A suction socket for a prosthetic leg lets air out through a small one-way valve in a screw-in cap. A silicone flap, 7.5 mm across, is pressed down by a spring and opens at about 5 kPa. It needs something flat to close on.

Measure from the flap's closing face toward the limb. The cap has a bore of 9.1 mm from 0 to 3 mm, where the cap ends. At 0 it steps in to 8.3 mm, the room in which the flap moves. The housing's floor is at 4.2 mm, with a 5 mm air hole in its middle. Between cap and floor an O-ring of 9 x 1.5 mm is squeezed, and nothing else keeps it centred. The part has to come out with the cap. Warm, sweaty air passes through. Yearly: 2,500.

The flap needs a smooth ring to close on, and the O-ring needs something to sit round. One plain ring does both. It is 9 mm outside, which leaves 0.05 mm all round for adhesive in the cap's bore, and it stops against the step at the flap's room.

The length is 4 mm: 3 mm inside the cap and 1 mm standing out, which centres the O-ring. It ends 0.2 mm above the housing's floor, so the cap squeezes the O-ring and not this part.

The bore is 5 mm, as wide as the air hole. The flap can wander 0.4 mm sideways and still covers the edge by 0.85 mm. I turn it from 6061 aluminium bar and finish both faces, so either end can carry the flap.

CAD program (OpenSCAD, mm):

```openscad
// Flap seat.

$fn = 96;

AIR_WAY = 5;
FLAP_SEAT_D = 9;
FLAP_SEAT_L = 4;

eps = 0.01;

// A plain ring from z = 0.
module sleeve(bore, outer, length) {
    difference() {
        cylinder(d = outer, h = length);
        translate([0, 0, -eps])
            cylinder(d = bore, h = length + 2 * eps);
    }
}

sleeve(AIR_WAY, FLAP_SEAT_D, FLAP_SEAT_L);
```
